Two 6206 ball bearings (30 × 62 × 16) carry the wheel axle of a warehouse robot, 8 mm apart. A steel sleeve, 30.2 mm inside, 37 mm outside and 8 mm long, already keeps their inner rings apart. This part does the same for the outer rings.

- Both bearings are pressed onto the axle first, with this part loose between them. The whole set is then slid into a 62.02 mm bore with a 0.5 mm chamfer at its mouth, where nobody can reach the part to centre it.
- It may touch the outer rings only, whose faces begin at 52 mm diameter. Seals and inner rings turn beside it.
- Side load from the tyre: up to 0.8 kN.
- Greased and sealed from dust.
- Quantity: 6,000 a year.

A plain ring would drop onto the sleeve and jam at the mouth of the bore. I give the ring a web that reaches in to 37.6 mm and hangs on the 37 mm sleeve. It can then sag by only 0.4 mm: 0.3 mm on the sleeve, and 0.1 mm that the sleeve itself can sit low on the 30 mm axle. The outside is 61.8 mm, so the ring stands at most 0.3 mm proud of the bore, and the 0.5 mm chamfer gathers it.

The web is 4 mm thick in the middle of the 8 mm length. That leaves 2 mm on each side to the turning rings and seals. Only the rim, from 55 mm outward, meets the outer rings. It bears on about 450 mm², so 0.8 kN is less than 2 MPa and aluminium 6061 is ample.

It is turned from tube and parted off. The length matters most, as it has to match the sleeve's 8 mm.

The model, in FreeCAD:

```python
"""Outer spacer. Its web centres it on the inner spacer until the axle, with both bearings on it, is slid into the rocker."""

import FreeCAD as App
import Part
from FreeCAD import Vector

SPACER_L = 8

OUTER_SPACER = (55, 61.8, SPACER_L)
SPACER_WEB = (37.6, 2)

bore, outside, length = OUTER_SPACER
web_bore, recess = SPACER_WEB

p = Part.makeCylinder(outside / 2, length)
p = p.cut(Part.makeCylinder(web_bore / 2, length))
for z in (0, length - recess):
    p = p.cut(Part.makeCylinder(bore / 2, recess, Vector(0, 0, z)))

result = p
Part.show(result)
```
